- Closes the underside of a microscope's head, carries the turret below and a mirror above.
- Datum: the head's rim plane and the turret's axis, square to it. "Front" is toward the viewer.
- Rim: 58 mm outside, 54 mm inside.
- Two head posts, 4.8 mm across, for 2.2 mm screws with 6 mm washers, 0.5 mm thick: ends ±14.5 mm out, 9.0 mm behind, 3.4 mm up. They lean 20 degrees to the axis, tops to the rear.
- Mirror: 14 x 24 x 1.1 mm, reflecting face to the front, centred 42.3 mm up and 3.0 mm behind, its top leaning 3.5 degrees forward.
- Light: 8 mm wide, parallel to the posts, 12.5 mm in front.
- Turret: 6.4 mm bore, hub down to 5.4 mm; below it a 0.5 mm shim and an 11 N spring, 5 mm long, on a 2.9 mm screw. It must run without play.
- Three 3 mm balls in the turret, at 23 mm radius, press up with 1.5 N each and mark three stops. At each stop one ball is straight behind the axis.
- A jammed specimen pushes up with 23 N.
- 50,000 a year.

Turret axis and mirror must agree, so one black ABS moulding carries both.

The 1.5 mm flange covers the rim, and a low step centres it inside. Below, a 6 mm stud grows at its root into a 90 degree cone. The spring presses the turret onto this cone, which removes the play that a plain stud would have. The stud ends 10.9 mm down, just where hub, shim and spring end.

Three V notches, 0.7 mm deep with 30 degree flanks, take the balls. Spaced by 120 degrees, all three engage at every stop and don't tilt the turret.

The mirror's post has a ledge under the glass and two ribs behind. Its seat overhangs by 3.5 degrees, so a mould slide forms it.

The screws stand 20 degrees off the axis. Two pads have faces square to them, so washers and posts bear flat, with 1.8 mm between. The 3.1 mm holes leave room to line up.

An 11 mm hole passes the slanted light.

CAD program (CadQuery, mm):

```python
"""Turret plate."""

from math import cos, radians, tan
import cadquery as cq

wall, draft, play = 2, 1, 0.1
large_pilot = 2.35
washer_t = 0.5
ball_d = 3
detent_ramp = 30
detent_depth = 0.7
tube_lean = 47
mirror_z = 160.5
turret_lean = 20
rim_y = 11.7
rim_height = 119.7
head_d = 58
flange_t = 1.5
turret_stud, turret_cone, turret_hub, turret_track, head_posts, head_post_z = 6, 2.8, 5.4, 23, [(-14.5, 19), (14.5, 19)], 126
turret_spring = (9, 0.8, 5)
stud_end = -turret_hub - washer_t - turret_spring[2]
plate_seat_z = head_post_z - 1.8
mirror_size = (14, 24, 1.1)
TURRET = cq.Location((0, rim_y, rim_height), (1, 0, 0), turret_lean)
MIRROR = cq.Location((0, 0, mirror_z), (1, 0, 0), tube_lean / 2 - 90)
DETENTS = [cq.Location((0, 0, 0), (0, 0, 1), turn) * cq.Location((0, turret_track, 0)) for turn in (0, 120, 240)]


def post(d, z0, z1, at=(0, 0), taper=draft):
    """A round boss or cored hole, d across at z0, that narrows toward z1."""
    h, base, up = abs(z1 - z0), cq.Vector(*at, z0), cq.Vector(0, 0, z1 - z0)
    if taper:
        solid = cq.Solid.makeCone(d / 2, d / 2 - h * tan(radians(taper)), h, base, up)
    else:
        solid = cq.Solid.makeCylinder(d / 2, h, base, up)
    return cq.Workplane(obj=solid)


def spot(place, x, y, z):
    return cq.Vector(*(place * cq.Location((x, y, z))).toTuple()[0])


def below(z):
    """The space under the height z of the head, in the turret's frame."""
    plane = cq.Plane(TURRET.inverse * cq.Location((0, 0, z)))
    return cq.Workplane(plane).rect(200, 200).extrude(-50)


def detent_notch():
    """A V notch for a ball that runs along x on the face z = 0."""
    half = detent_depth / tan(radians(detent_ramp))
    return (
        cq.Workplane("XZ")
        .polyline([(-half, 0), (0, -detent_depth), (half, 0)])
        .close()
        .extrude(ball_d / 2, both=True)
    )


plate_pads = [spot(TURRET.inverse, *at, (head_post_z + plate_seat_z) / 2).toTuple()[:2] for at in head_posts]

seat = TURRET.inverse * MIRROR * cq.Location((0, 0, mirror_size[2]))
foot, top = (spot(seat, 0, s * mirror_size[1] / 2, 0) for s in (1, -1))

plate = (
    cq.Workplane("XZ")
    .polyline([
        (0, stud_end),
        (turret_stud / 2 - 0.08, stud_end),
        (turret_stud / 2, -flange_t - turret_cone),
        (turret_stud / 2 + turret_cone, -flange_t),
        (head_d / 2 + 0.3, -flange_t),
        (head_d / 2 + 0.3, 0),
        (head_d / 2 - wall - play, 0),
        (head_d / 2 - wall - 0.8, 0.8),
        (0, 0.8),
    ])
    .close()
    .revolve(360, (0, 0), (0, 1))
    .cut(post(large_pilot, stud_end, 1, taper=0.6))
)

# The pads' faces lie square to the head's upright screws
for x, y in plate_pads:
    plate = plate.union(post(11.4, 0, 10, (x, y - 0.8)).intersect(below(head_post_z)))

# Mirror post, with a ledge under the mirror and two ribs behind it
spread = 2 * foot.z * tan(radians(0.6))
ledge = (
    cq.Workplane("XY", origin=(0, foot.y + 0.1, 0))
    .rect(mirror_size[0] + 0.5 + spread, 2.8 + spread)
    .workplane(offset=foot.z)
    .rect(mirror_size[0] + 0.5, 2.8)
    .loft()
)
mirror_post = (
    cq.Workplane("XY", origin=(0, foot.y + 0.75, foot.z))
    .rect(mirror_size[0] + 0.5, 1.5)
    .workplane(offset=top.z - foot.z)
    .center(0, top.y - foot.y)
    .rect(mirror_size[0], 1.5)
    .loft()
)
plate = plate.union(ledge).union(mirror_post)
for x in (-4.5, 4.5):
    rib = (
        cq.Workplane("XY", origin=(x, foot.y + 5, 0))
        .rect(2, 10)
        .workplane(offset=foot.z + 8)
        .center(0, -4.5)
        .rect(1.2, 1)
        .loft()
    )
    plate = plate.union(rib)

plate = plate.cut(post(11, -flange_t, 1, (0, -rim_y / cos(radians(turret_lean))), 0))

notch = detent_notch().val()
for place in DETENTS:
    under = place * cq.Location((0, 0, -flange_t), (1, 0, 0), 180)
    plate = plate.cut(cq.Workplane(obj=notch.moved(under)))

# Screw recesses and holes
for x, y in plate_pads:
    plate = plate.cut(post(7.8, -flange_t, 10, (x, y - 0.8)).intersect(below(plate_seat_z)))
    plate = plate.cut(post(3.1, 0, 10, (x, y), 0))

result = plate
```
